In a diaphragm vacuum pump, this piece turns the motor's rotation into a 6 mm stroke and offsets the mass of the connecting rod. Measured along the shaft from the middle of the rod's bearing (25 mm bore, 12 mm wide, inner ring 32 mm outside), the 11.98 mm shaft has a shoulder 6 mm behind and a flat, 5 mm from its axis, from 6 to 38 mm in front; the rod's eye reaches 7.5 mm to each side, and a fan ends 24.5 mm in front. It runs dry at 1,400 rpm under up to 350 N from the rod and 0.8 N m of torque, and 10,000 are made a year.

A 6 mm stroke asks for a journal 3 mm off the shaft's axis, and the rod's mass asks for a weight on the other side. I press and sinter both as one piece of steel. All walls run straight along the shaft, in three steps, so the press can form them; only the bore, the journal and the screw hole need machining.

The journal is ground to 25.016 mm for a press fit in the bearing. Its thinnest wall round the 12 mm bore is 12.5 − 3 − 6 = 3.5 mm. A 30 mm shoulder, 2 mm thick, touches only the bearing's inner ring and keeps the weight 0.5 mm clear of the rod's eye.

The weight is a half disc of 27 mm radius, 12 mm thick, and stops 4.5 mm short of the fan. An M6 set screw passes through it onto the shaft's flat. At the shaft's surface, 0.8 N m is only 0.8/0.006 = 133 N.

The model, in CadQuery:

```python
"""Eccentric. The shaft's axis is z; z = 0 is the weight's face toward the fan, and the middle of the rod's bearing is at z = 20."""

import cadquery as cq

THROW = 3
WEIGHT_R, WEIGHT_T, WEIGHT_HUB_R, SHOULDER_D, SHOULDER_T = 27, 12, 17.5, 30, 2
ROD_BEARING = (25, 47, 12)
SHAFT_D = 12

HEIGHT = WEIGHT_T + SHOULDER_T + ROD_BEARING[2]

hub = cq.Workplane("XY").center(THROW, 0).circle(WEIGHT_HUB_R).extrude(WEIGHT_T)
weight = (
    cq.Workplane("XY")
    .moveTo(0, WEIGHT_R)
    .threePointArc((-WEIGHT_R, 0), (0, -WEIGHT_R))
    .close()
    .extrude(WEIGHT_T)
    .union(hub)
    .edges("|Z")
    .filter(lambda e: abs(e.Center().x) < 0.1)
    .fillet(2)
)

shoulder = cq.Workplane("XY").center(THROW, 0).circle(SHOULDER_D / 2).extrude(WEIGHT_T + SHOULDER_T)
journal = cq.Workplane("XY").center(THROW, 0).circle(ROD_BEARING[0] / 2 + 0.008).extrude(HEIGHT)
bore = cq.Workplane("XY").circle(SHAFT_D / 2).extrude(HEIGHT)
screw_hole = cq.Workplane("YZ").center(0, WEIGHT_T / 2).circle(3).extrude(-(WEIGHT_R + 1))

result = weight.union(shoulder).union(journal).cut(bore).cut(screw_hole)
```
